Housing of a double-acting air cylinder, 25 mm bore, 10 mm stroke. Positions run forward from the rear mounting face.

- Piston: lips, 25.6 mm free, slide from 6.2 to 28.8 mm and must cross no air opening. Its buffer (16 to 20.6 mm diameter) stops at 5 mm; a nut 11.6 mm across corners and the rod's tail reach back to 3 mm.
- Front cover: 26 mm seat from 32.4 to 36.7 mm, O-ring 26.6 mm free. Its rim ends at 38.7 mm under a DIN 472 27 x 1.2 ring. Air may enter around its nose, 30 to 32.4 mm.
- Two M5 ISO 4762 screws, 26 mm apart, from the front, heads sunk.
- On one long side: two M5 fittings (4 mm stud, 10 mm hexagon) and two round 4 mm switches, adjustable lengthwise.
- Spanner flats on the rod start at 43.5 mm.
- 10 bar; 491 N on the ring.
- Section within 45 x 50 mm; 10,000 a year.

Two undercut switch slots along the whole length point to an extruded profile, and 10,000 a year carry the die. I choose 6063-T6, sawn and faced to 42 mm, which leaves the rod's flats free. The bore is blind, with a 5 mm floor that stops the piston, and a recess 14 mm wide and 2.5 mm deep clears the nut.

In front, 30° cones open the bore to a 26 mm seat and a 27 mm mouth. The O-ring then passes the ring groove free, and the piston's lips pass the front air drilling free. The ports are drilled 7.3 mm deep from a flat land 21 mm above the bore axis, leaving 0.7 mm between the front one and the seat. Their bottoms must be cut flat, with a 180° drill or an end mill: a 118° point would reach 1.26 mm deeper and break through at both ports, at the rear one in the lips' path. Their 1.5 mm air drillings are offset by 1.3 mm. The rear one ends at 5.95 mm, behind the lip's last position, and the front one opens beside the cover's nose.

The 5.5 mm screw holes have counterbores 9 mm wide and 5.5 mm deep. They stay 1.15 mm from the ring groove.

The model, in CadQuery:

```python
"""Body."""

from math import cos, radians, sin, sqrt, tan
import cadquery as cq

BORE = 25
M5 = 5
M5_PITCH = 0.8
M5_CORE = M5 - M5_PITCH
LEAD_ANGLE = 30  # lead-ins for the piston's lips and the cover's O-ring
LEAD_SLOPE = tan(radians(LEAD_ANGLE))
WIDTH = 38
HEIGHT = 42
LENGTH = 42
SIDE_HEIGHT = 39
CROWN_R = 55
LAND_WIDTH = 12
EDGE_R = 0.5
AXIS_HEIGHT = 21  # bore axis above the bottom; leaves the wall that the ports need
BOTTOM_Y = -AXIS_HEIGHT
TOP_Y = HEIGHT - AXIS_HEIGHT
SLOT_D = 4.3  # C-slot for 4 mm round cylinder switches; 4.1 at the least, as extruded and anodised
SLOT_MOUTH = 3.1
SLOT_PITCH = 17.8
SLOT_HEIGHT = 37.6
SLOT_LEAN = 10
SLOT_EDGE_R = 0.4
MOUNT_D = 5.5  # ISO 273 clearance hole for M5
MOUNT_PITCH = 26
MOUNT_HEIGHT = 6
MOUNT_CHAMFER = 0.5
COUNTERBORE_D = 9  # takes an ISO 4762 M5 head
COUNTERBORE_DEPTH = 5.5
MOUNT_PLACES = [(side * MOUNT_PITCH / 2, BOTTOM_Y + MOUNT_HEIGHT) for side in (-1, 1)]
FLOOR = 5
RECESS_D = 14  # clears the nut and the spigot when the buffer is squeezed
RECESS_DEPTH = 2.5
SEAT_D = 26  # H8 seat of the cover
SEAT_Z = 30.3  # where the cone from the bore reaches the seat
BORE_END_Z = SEAT_Z - (SEAT_D - BORE) / 2 / LEAD_SLOPE
MOUTH_D = 27
MOUTH_Z = 37.4  # where the cone from the seat reaches the mouth
SEAT_END_Z = MOUTH_Z - (MOUTH_D - SEAT_D) / 2 / LEAD_SLOPE
MOUTH_CHAMFER = 0.3
RING_GROOVE_D = 28.4  # DIN 472 groove for a 27 bore
RING_GROOVE_WIDTH = 1.3
RING_GROOVE_LIP = 2.1
RING_GROOVE_Z = LENGTH - RING_GROOVE_LIP - RING_GROOVE_WIDTH
PORT_PLACES = (6.5, LENGTH - 12)  # ISO 16030 M5 ports, rear and front; a 10 mm hexagon turns clear of the mounting face
PORT_THREAD = 4.5  # full thread, for a stud of 4
PORT_TAP_DEPTH = PORT_THREAD + 2 * M5_PITCH  # with the lead of a form E tap
PORT_DEPTH = PORT_TAP_DEPTH + 1.5 * M5_PITCH
PORT_CHAMFER = 0.2
AIRWAY_D = 1.5
AIRWAY_OFFSET = 1.3  # from the port's axis, away from the piston: the rear one opens at the floor, the front one in the seat
AIRWAY_PLACES = (PORT_PLACES[0] - AIRWAY_OFFSET, PORT_PLACES[1] + AIRWAY_OFFSET)
AIRWAY_DEPTH = 10


def extrusion():
    """The extruded section: flat bottom and sides, a crowned top with a land for the ports, and two switch slots."""
    side_y = BOTTOM_Y + SIDE_HEIGHT
    slot_y = BOTTOM_Y + SLOT_HEIGHT
    half = (
        cq.Workplane("XY")
        .moveTo(0, BOTTOM_Y)
        .lineTo(WIDTH / 2, BOTTOM_Y)
        .lineTo(WIDTH / 2, side_y)
        .radiusArc((LAND_WIDTH / 2, TOP_Y), -CROWN_R)
        .lineTo(0, TOP_Y)
        .close()
        .extrude(LENGTH)
        .faces(">X").edges("|Z").fillet(EDGE_R)
    )
    lean = radians(SLOT_LEAN)
    slot_plane = cq.Plane(origin=(SLOT_PITCH / 2, slot_y, 0), xDir=(cos(lean), -sin(lean), 0), normal=(0, 0, 1))
    neck_y = sqrt(SLOT_D**2 - SLOT_MOUTH**2) / 2
    slot = (
        cq.Workplane(slot_plane)
        .moveTo(-SLOT_MOUTH / 2, neck_y)
        .threePointArc((0, -SLOT_D / 2), (SLOT_MOUTH / 2, neck_y))
        .lineTo(SLOT_MOUTH / 2, 2 * SLOT_D)
        .lineTo(-SLOT_MOUTH / 2, 2 * SLOT_D)
        .close()
        .extrude(LENGTH)
    )
    slot_edges = cq.selectors.BoxSelector(
        (LAND_WIDTH / 2 + EDGE_R, slot_y, 0), (SLOT_PITCH / 2 + SLOT_D, TOP_Y, LENGTH)
    )
    half = half.cut(slot).edges("|Z").edges(slot_edges).fillet(SLOT_EDGE_R)
    return half.mirror("YZ", union=True)


# Blind bore with its floor recess, the cover's seat and the mouth, each behind a lead-in cone
bore = (
    cq.Workplane("XZ")
    .polyline([
        (0, FLOOR - RECESS_DEPTH), (RECESS_D / 2, FLOOR - RECESS_DEPTH), (RECESS_D / 2, FLOOR), (BORE / 2, FLOOR),
        (BORE / 2, BORE_END_Z), (SEAT_D / 2, SEAT_Z), (SEAT_D / 2, SEAT_END_Z), (MOUTH_D / 2, MOUTH_Z),
        (MOUTH_D / 2, LENGTH - MOUTH_CHAMFER / LEAD_SLOPE), (MOUTH_D / 2 + MOUTH_CHAMFER, LENGTH), (0, LENGTH),
    ])
    .close()
    .revolve(360, (0, 0, 0), (0, 1, 0))
)
ring_groove = cq.Workplane("XY", origin=(0, 0, RING_GROOVE_Z)).circle(RING_GROOVE_D / 2).extrude(RING_GROOVE_WIDTH)
body = extrusion().cut(bore).cut(ring_groove)

# Mounting holes: counterbored at the front, chamfered at the rear
body = (
    body.copyWorkplane(cq.Workplane("XY", origin=(0, 0, LENGTH)))
    .pushPoints(MOUNT_PLACES)
    .cboreHole(MOUNT_D, COUNTERBORE_D, COUNTERBORE_DEPTH)
    .faces("<Z").edges("%CIRCLE").filter(lambda edge: edge.IsClosed())
    .chamfer(MOUNT_CHAMFER)
)

# Ports, each with a narrow airway into its chamber
body = (
    body.copyWorkplane(cq.Workplane("ZX", origin=(0, TOP_Y, 0)))
    .pushPoints([(z, 0) for z in PORT_PLACES])
    .cskHole(M5, M5 + 2 * PORT_CHAMFER, 90, PORT_TAP_DEPTH)
    .pushPoints([(z, 0) for z in PORT_PLACES])
    .hole(M5_CORE, PORT_DEPTH)
    .pushPoints([(z, 0) for z in AIRWAY_PLACES])
    .hole(AIRWAY_D, AIRWAY_DEPTH)
)

result = body
```
